We need the cylinder in which a trumpet's first valve piston runs, 3,000 a year. Depths are from the upper face of the spring guide; bearings run clockwise from the front, seen from above.

- Piston: 16.98 mm diameter, occupying depths 4.5 to 62.5 mm, moving 16 mm down.
- Ports, 11.7 mm: 45.0 mm at 335°, 33.9 at 145.5°, 53.0 at 99.9°, 49.5 at 214.5°. Tube fittings are silver-soldered round them, hollowed for 19.5 mm, as are spacers at 21.5 and 69.5 mm, front.
- Guide: 1.5 mm thick, 18 mm across its tabs, which are 3.9 mm wide (front) and 2.9 mm (back). It must not turn.
- Upper housing: bore 18.2 mm, lower end at 12 mm depth.
- Bottom cap: thread 19 x 0.5 mm, seating at 79.8 mm.

A knock on the bell puts 315 N along the upper housing, 20.5 mm off axis. Breath is wet.

The bore must be straight after silver soldering, so I turn and port the casing from C360 brass, then ream and hone it to 17 mm once the joints are made. That leaves 0.02 mm for oil round the piston.

The body is 19.5 mm outside, with a 1.25 mm wall. Above the ports the knock gives 315 x 20.5 / 307 mm³ in bending and 315 / 72 mm² straight along the wall, together about 25 MPa.

The top 12 mm steps down to 18.1 mm and enters the upper housing. Its wall is only 0.55 mm, but the housing surrounds it. Two notches through this wall, 4 and 3 mm wide and 1.5 mm deep, seat the guide flush and one way round.

A 21 mm collar gives the bottom cap its seat, with a relief groove before the thread. A 0.2 mm chamfer leads the piston into the bore.

The model, in FreeCAD:

```python
"""First casing.

z runs up the bore's axis, y to the front and x to the right. The guide's upper face, from which depths are
measured, lies at z = -16.5."""

from math import atan2, cos, degrees, radians, sin, sqrt
import FreeCAD as App
import Part
from FreeCAD import Vector

TUBE, WALL = 12.5, 0.4
BORE = TUBE - 2 * WALL
CROOK_R = 10
NEAR, WIDE = 5.5, 11.5  # the two offsets of the knuckles
LOWER, THROUGH = -69.5, -66
TAIL = (-NEAR, THROUGH)
FIRST_UP, FIRST_LOW = (NEAR, LOWER + sqrt((2 * CROOK_R) ** 2 - (WIDE - NEAR) ** 2)), (WIDE, LOWER)
CASING, CASING_BORE, CASING_TOP, CASING_END = 19.5, 17, -16.5, -99.7
BORE_LEAD = 0.2
BALUSTER_BORE = 18.2
BALUSTER_END = -28.5
BOTTOM_SEAT = -96.3
COLLAR = 2
BOTTOM_THREAD = 19
RELIEF, RELIEF_DEPTH = 0.9, 0.35
NOTCHES = (4, 3)  # unequal, so that a piston goes in one way only
PORT = BORE  # ports and passages carry the full bore
LINK_Z = -61.5
LINK_BEARING = 25
SETBACK = {NEAR: 8, WIDE: 2}  # from a valve's axis to where a knuckle turns, along its tube
GUIDE_T = 1.5
BOTTOM_CAP = 21.3
CHAMFER = 0.35


def bearing(angle):
    return Vector(sin(radians(angle)), cos(radians(angle)), 0)


def port(leg, way):
    return leg[1], degrees(atan2(leg[0], way * SETBACK[abs(leg[0])]))


# (z, bearing) of the inlet, the way into the slide, the way back from it, and the outlet
PORTS = [(LINK_Z, -LINK_BEARING), port(FIRST_UP, -1), port(FIRST_LOW, -1), port(TAIL, -1)]

baluster_r = (BALUSTER_BORE - 0.1) / 2
collar_r = (BOTTOM_CAP - 0.3) / 2
collar_top = BOTTOM_SEAT + COLLAR
thread_r = BOTTOM_THREAD / 2
bore_r = CASING_BORE / 2

profile = [Vector(r, 0, z) for r, z in [
    (bore_r + BORE_LEAD, CASING_TOP),
    (baluster_r, CASING_TOP),
    (baluster_r, BALUSTER_END),
    (CASING / 2, BALUSTER_END),
    (CASING / 2, collar_top),
    (collar_r - CHAMFER, collar_top),
    (collar_r, collar_top - CHAMFER),
    (collar_r, BOTTOM_SEAT),
    (thread_r - RELIEF_DEPTH, BOTTOM_SEAT),
    (thread_r - RELIEF_DEPTH, BOTTOM_SEAT - RELIEF),
    (thread_r, BOTTOM_SEAT - RELIEF),
    (thread_r, CASING_END + CHAMFER),
    (thread_r - CHAMFER, CASING_END),
    (bore_r, CASING_END),
    (bore_r, CASING_TOP - BORE_LEAD),
]]
casing = Part.Face(Part.makePolygon(profile + profile[:1])).revolve(Vector(0, 0, 0), Vector(0, 0, 1), 360)

for side, width in zip((1, -1), NOTCHES):
    corner = Vector(-width / 2, side * bore_r - 2, CASING_TOP - GUIDE_T)
    casing = casing.cut(Part.makeBox(width, 4, 2 * GUIDE_T, corner))

for z, angle in PORTS:
    casing = casing.cut(Part.makeCylinder(PORT / 2, 25, Vector(0, 0, z), bearing(angle)))

result = casing.removeSplitter()
Part.show(result)
```
